- Passes the setting spring's force to the thin diaphragm of a gas regulator, and limits how far that diaphragm moves.
- Datum: the diaphragm's upper face. Its flat centre is 10 mm across, with a raised fold beyond.
- A fixed ring surrounds the plate: 10.2 mm bore from 0.8 to 2.5 mm, a ledge at 2.5 mm, then a 16.9 mm bore up to 5 mm.
- The bonnet lies on that ring at 5 mm and has a 15 mm bore.
- The spring is 14 mm outside and 10 mm inside. Its lower end is at 4.8 mm, and it pushes with 6 to 143 N.
- Gas pushes back with up to 163 N: purge gas at 10.3 bar can reach the diaphragm, which feels it on 158 mm².
- Travel from the shut position: 0.25 mm down, 0.2 mm up, each ended by a firm stop.
- Dry air side, -10 to 60 °C. One per regulator, 1,000 a year.

Three steps on one axis do the work, so the plate is turned from bar in a single piece. It never meets the gas, so it can be 303, which cuts faster than 316L; it is passivated.

The 10 mm foot covers the diaphragm's flat centre. Its edge is broken by 0.3 mm, so no corner presses into the foil where the fold begins.

The 16.5 mm disc starts at 2.75 mm, which is 0.25 mm above the ring's ledge. That gap is the opening stroke, and the ledge then takes the spring instead of the foil. The disc's top is at 4.8 mm, 0.2 mm under the bonnet, and overlaps its 15 mm bore by 0.75 mm. If the knob is backed off with 10.3 bar in the line, most of the gas's 163 N goes into the bonnet and the fold is not overstretched.

A 9.5 mm peg, 2.5 mm high, centres the spring with 0.25 mm a side.

The model, in build123d:

```python
"""Diaphragm plate."""

from build123d import *

ON_FLOOR = (Align.CENTER, Align.CENTER, Align.MIN)
EDGE = 0.3
PLAY = 0.2
REG_CLAMP_H = 5
DISC_D = 16.5
DISC_H = 2.5
SPRING_PEG_D = 9.5
REG_STROKE = 0.25
PAD_D = 10
LEDGE_Z = 2.5
DISC_TOP = REG_CLAMP_H - PLAY


def steps(*rows, start=0, mode=Mode.ADD):
    """Diameters along z, each given with the height at which it ends."""
    for d, end in rows:
        with Locations((0, 0, start)):
            Cylinder(d / 2, end - start, align=ON_FLOOR, mode=mode)
        start = end


def circles(piece, *places):
    """The round edges at these diameters and heights."""
    return [e for e in piece.edges().filter_by(GeomType.CIRCLE) for d, z in places
            if abs(e.radius - d / 2) < 1e-4 and (e.arc_center - Vector(0, 0, z)).length < 1e-4]


with BuildPart() as p:
    steps((PAD_D, LEDGE_Z + REG_STROKE), (DISC_D, DISC_TOP), (SPRING_PEG_D, DISC_TOP + DISC_H))
    chamfer(circles(p, (PAD_D, 0), (SPRING_PEG_D, DISC_TOP + DISC_H)), EDGE)

result = p.part
```
